- Adapter between a robot's tool flange and a small pneumatic gripper, with a post that guides the hose.
- Datum: flange centre. The flange is 200 mm across, with six M10 threads on a 160 mm circle (first at 30° from x) and a 10 mm dowel at x = 80.
- Gripper body: 76 x 200 mm foot centred at x = −78, with M8 threads at x = −93 and −63, y = ±92.
- Post: 80 mm wide foot on the gripper's side, held by two M8 screws at x = 100, y = ±24.
- The hose pulls on the post with up to 190 N along the flange's axis, at x = 338.
- Gripper and timber block together weigh under 10 kg.
- The gripper should come off without unbolting the plate.
- Dry workshop, wood dust; 1,500 a year.

The gripper's foot covers two of the six flange screws, so their heads must lie below the surface. An M10 head is 10 mm high. With 4 mm of metal under it and 1 mm to spare, the plate is 15 mm thick. Loads are small: the hose's pull gives 190 × 0.238 = 45 N m at the flange's edge, about 11 MPa.

I mill it from 6061-T6 plate and anodise it.

The gripper's four screws go in from the flange's side, in counterbores 9 mm deep. They lie outside the 200 mm flange, so a key reaches them with the plate in place. That sets the outline: 237 x 208 mm, with the two front corners cut away where nothing is fastened.

The post's two M8 holes are tapped right through, and a reamed 10 mm hole takes the dowel.

The model, in CadQuery:

```python
"""Gripper plate."""

import cadquery as cq

CLEARANCE = {3: 3.4, 4: 4.5, 5: 5.5, 6: 6.6, 8: 9, 10: 11, 12: 13.5, 16: 17.5, 20: 22}
COUNTERBORE = {5: 10, 6: 11.5, 8: 15, 10: 18, 12: 20, 16: 26}

DOWEL = (10, 24)
GRIPPER_THICK = 15
TOOL_DOWEL = (80, 0)
GRIPPER_PLATE = [(115, -50), (115, 50), (60, 104), (-122, 104), (-122, -104), (60, -104)]
GRIPPER_AT = (-78, 0, GRIPPER_THICK)
POST_AT = (100, 0, GRIPPER_THICK)
POST_SCREWS = [(0, -24), (0, 24)]

plate = cq.Workplane("XY").polyline(GRIPPER_PLATE).close().extrude(GRIPPER_THICK).edges("|Z").fillet(10)

# tool screws and dowel
plate = (
    plate.faces(">Z").workplane(origin=(0, 0, 0))
    .polarArray(80, 30, 360, 6)
    .cboreHole(CLEARANCE[10], COUNTERBORE[10], GRIPPER_THICK - 4)
)
plate = plate.faces(">Z").workplane(origin=(0, 0, 0)).pushPoints([TOOL_DOWEL]).hole(DOWEL[0])

# tapped holes for the post
plate = plate.faces(">Z").workplane(origin=POST_AT).pushPoints(POST_SCREWS).hole(8)

# gripper screws, with their heads in the underside
plate = (
    plate.faces("<Z").workplane(origin=GRIPPER_AT)
    .rarray(30, 184, 2, 2)
    .cboreHole(CLEARANCE[8], COUNTERBORE[8], 9)
)

result = plate
```
